Please design the upright that links a gripper's bracket to its elbow joint.

At the top it slides and turns in a 14 H7 clamp bore, 16 mm long, whose upper face is level with the beam's underside. The elbow's axis is horizontal and must be settable from 80 to 95 mm below that face, with the clamp always fully filled. Above the clamp the space is free.

At the elbow, a 7.9 mm sleeve passes through. Two 14 mm round spacers press from both sides with 8.3 kN, and their faces are 8 mm apart. Below the axis, 24 mm is free for the joint to swing.

The gripper pushes with 155 N, 45 mm below the elbow, square to its axis. Light weight matters, as the robot swings it. 240 a year.

With the arm's top flush with the clamp's upper face, the clamp's lower edge is 97 − 16 = 81 mm above the elbow, so the push bends the arm there with 155 × (81 + 45) = 19.5 N m.

I turn it from 6061-T6, 13.96 mm in diameter for a sliding fit in the clamp. A 9 mm bore, 80 mm deep, saves mass where the metal does little. The remaining tube has 221 mm³ of section modulus, so the stress is 88 MPa.

The top stands 97 mm above the elbow's axis, which still fills the clamp at the lowest setting. The bore stops 17 mm above the axis, so the eye is solid. Two milled flats leave it 8 mm thick, from 9 mm above the axis to 8 mm below, and the spacers bear on them. The cross hole is 8 H7, with small countersinks so no burr holds the faces apart. Black anodising finishes it.

CAD program (CadQuery, mm):

```python
"""Arm: the origin is on the elbow's axis, which runs along y; +z points up to the clamp."""

import cadquery as cq

EDGE, SMALL_EDGE = 0.5, 0.3  # chamfers on milled and turned edges
ARM_D, ARM_PLAY = 14, 0.04
ARM_TOP, ARM_END = 97, 8
ARM_BORE, ARM_BORE_DEPTH = 9, 80
EYE_W, EYE_TOP = 8, 9
PIVOT_D = 8


arm = (
    cq.Workplane("XY", origin=(0, 0, -ARM_END))
    .circle((ARM_D - ARM_PLAY) / 2)
    .extrude(ARM_TOP + ARM_END)
    .faces("<Z or >Z")
    .edges()
    .chamfer(EDGE)
    .copyWorkplane(cq.Workplane("XY", origin=(0, 0, ARM_TOP)))
    .pushPoints([(0, 0)])
    .hole(ARM_BORE, ARM_BORE_DEPTH)
    .copyWorkplane(cq.Workplane("XY", origin=(0, 0, EYE_TOP)))
    .pushPoints([(0, side * (EYE_W + ARM_D) / 2) for side in (-1, 1)])
    .rect(ARM_D, ARM_D)
    .cutBlind(-(EYE_TOP + ARM_END))
)
for plane in ("XZ", "ZX"):
    arm = (
        arm.copyWorkplane(cq.Workplane(plane).workplane(offset=EYE_W / 2))
        .pushPoints([(0, 0)])
        .cskHole(PIVOT_D, PIVOT_D + 2 * SMALL_EDGE, 90)  # 8 H7
    )

result = arm
```
